How far a gripper's fingers close is set by this screw, which stops the piston. From the housing's rear face, a #8-32 thread runs to a seat at 4.3 mm; a 6.35 mm bore goes on to the chamber's floor at 7.4 mm. The piston, pushed by up to 165 N, should stop at 8.2 mm, or up to 1.2 mm further forward when adjusted. Adjustment is by a hexagon key from the rear, and a brass-tipped set screw then clamps the thread at 2.3 mm. The chamber holds air at 7 bar, sealed by a 4.5 × 1 mm O-ring, and the screw must never be able to come out rearward. The yearly need is 500 screws.

The screw takes a blow at each empty closing, so it is turned from 42CrMo4. Thread, collar and seal groove come from one chucking.

It goes in from the chamber. Its 6.27 mm collar is larger than the thread, so it cannot back out, and at full stroke the seat takes the blow: 165 N over about 13 mm² is some 12 MPa.

The O-ring sits on the collar, in a groove with a 4.75 mm floor. The 0.8 mm gap squeezes its cord by 20%, and the thread stays outside the pressure. The groove ends at 6.2 mm, so 1.2 mm of adjustment brings it to the chamber's floor and no further.

The 5/64 inch socket is 2 mm deep. Its pilot hole ends just short of the 3.1 mm thread relief, which stays solid.

CAD program (CadQuery, mm):

```python
"""Stop screw."""

import math
import cadquery as cq

INCH = 25.4
DRILL_POINT = 118
EDGE = 0.2  # broken edges
LEAD_IN = 0.3
UNC_8_D = 4.17
BORE_FLOOR = 7.4
UNDERCUT_W = 1.4
STOP_SEAT_Y, STOP_BORE_D = 4.3, INCH / 4
STOP_COLLAR_D = STOP_BORE_D - 0.08
STOP_RELIEF_D, STOP_RELIEF_W = 3.1, 1.2
STOP_LAND, STOP_GROOVE_D, STOP_GROOVE_W = 0.6, 4.75, 1.3
STOP_KEY, STOP_SOCKET_DEPTH = 5 / 64 * INCH, 2
STOP_PILOT_D, STOP_PILOT_DEPTH = 2.05, 2.4  # drilled before the socket is broached
BAND_GROOVE_Y = 0.6
PISTON_Y = BORE_FLOOR + UNDERCUT_W - BAND_GROOVE_Y  # the piston's rear face with the fingers closed; its wear band stays ahead of the wider groove at the chamber's floor
STUD_CHAMFER = 0.5


def turned(points):
    """A piece turned about Y, from (radius, station) points."""
    return cq.Workplane("XY").polyline(points).close().revolve(360, (0, 0, 0), (0, 1, 0))


def point_length(d):
    return d / 2 / math.tan(math.radians(DRILL_POINT / 2))


def groove(r, start, width, floor_d):
    """A groove in the radius r, as (radius, station) points."""
    return [(r, start), (floor_d / 2, start), (floor_d / 2, start + width), (r, start + width)]


r, collar = UNC_8_D / 2, STOP_COLLAR_D / 2
screw = turned([(0, 0), (r - STUD_CHAMFER, 0), (r, STUD_CHAMFER),
                *groove(r, STOP_SEAT_Y - STOP_RELIEF_W, STOP_RELIEF_W, STOP_RELIEF_D)[:3],
                (collar - EDGE, STOP_SEAT_Y), (collar, STOP_SEAT_Y + EDGE),
                *groove(collar, STOP_SEAT_Y + STOP_LAND, STOP_GROOVE_W, STOP_GROOVE_D),
                (collar, PISTON_Y - LEAD_IN), (collar - LEAD_IN, PISTON_Y), (0, PISTON_Y)])
pilot = turned([(0, 0), (STOP_PILOT_D / 2 + EDGE, 0), (STOP_PILOT_D / 2, EDGE),
                (STOP_PILOT_D / 2, STOP_PILOT_DEPTH),
                (0, STOP_PILOT_DEPTH + point_length(STOP_PILOT_D))])
socket = (
    cq.Workplane(cq.Plane(origin=(0, 0, 0), xDir=(0, 0, 1), normal=(0, -1, 0)))
    .polygon(6, STOP_KEY / math.cos(math.radians(30)))
    .extrude(-STOP_SOCKET_DEPTH)
)

result = screw.cut(pilot).cut(socket)
```
